A ratchet's holding pawl has to be pressed up into its teeth with about 6 N. Your spring does that from a boss under the tool's body. Take the boss's screw hole, M4, as datum, at the boss's lower face, which is about 9 mm square; the screw's head is 7.6 mm across. The pawl's tail rests on the spring 38.3 mm ahead of the hole and 0.9 mm above that face, and dips by up to another 2 mm when a tooth passes or the pawl is released. Two cheeks of the body, 15.5 mm apart, stand on either side of the spring's path from 14 to 24 mm ahead of the hole; behind them there is 22 mm of width. The place is greased but damp. Over its life it flexes some 350,000 times. We build 8,000 tools a year, with one in each.

With 38 mm of length and little height, a flat leaf fits where a coil would not. It is blanked from 0.5 mm hard spring strip and blackened.

The leaf is 19 mm wide at the screw and tapers to 5 mm at its tip. The taper spreads the bending along its length, and brings it down to 15 mm where it enters between the cheeks.

A bend of 1.6° just ahead of the boss brings the tip up to the tail as it sits. It is made with more bend than that, so that it presses with 6 N. Counted as if it did not taper, the leaf has a rate of about 3 N/mm, so 2 mm more dip gives at most 12 N. Across the 4.2 mm hole that is 12 × 38.3 / 0.617 = 745 MPa, well within hard strip; the life is still to be tested.

CAD program (CadQuery, mm):

```python
"""Leaf spring. Origin: the screw hole, on the face toward the body"""

import math

import cadquery as cq

LEAF_W = 19
LEAF_TIP_W = 5
LEAF_T = 0.5
LEAF_HOLE = 4.2
LEAF_BACK, LEAF_ROOT, LEAF_FLAT, LEAF_ARM, LEAF_R, LEAF_BEND = 5.5, 4, 6, 32.7, 10, 1.6


def leaf_plan():
    """Corners of one side of the leaf, which tapers so that it is stressed evenly"""
    return [(-LEAF_BACK, LEAF_W / 2), (LEAF_ROOT, LEAF_W / 2), (LEAF_FLAT + LEAF_ARM, LEAF_TIP_W / 2)]


def bend_point(radius, angle):
    """A point of the bend, in the XZ plane."""
    a = math.radians(angle)
    return (LEAF_FLAT + radius * math.sin(a), LEAF_R - radius * math.cos(a))


half = leaf_plan()
plan = (
    cq.Workplane("XY", origin=(0, 0, -5))
    .polyline([(x, -y) for x, y in half] + half[::-1])
    .close()
    .extrude(10)
    .edges("|Z and (not (<X or >X))")
    .fillet(5)
    .edges("|Z and (<X or >X)")
    .fillet(1)
    .faces(">Z")
    .workplane(origin=(0, 0, 0))
    .hole(LEAF_HOLE)
)

leaf = (
    cq.Workplane("XZ", origin=(0, LEAF_W, 0))
    .moveTo(-LEAF_BACK, -LEAF_T)
    .lineTo(LEAF_FLAT, -LEAF_T)
    .threePointArc(bend_point(LEAF_R + LEAF_T, LEAF_BEND / 2), bend_point(LEAF_R + LEAF_T, LEAF_BEND))
    .polarLine(LEAF_ARM, LEAF_BEND)
    .polarLine(LEAF_T, LEAF_BEND + 90)
    .lineTo(*bend_point(LEAF_R, LEAF_BEND))
    .threePointArc(bend_point(LEAF_R, LEAF_BEND / 2), (LEAF_FLAT, 0))
    .lineTo(-LEAF_BACK, 0)
    .close()
    .extrude(2 * LEAF_W)
    .intersect(plan)
)

result = leaf
```
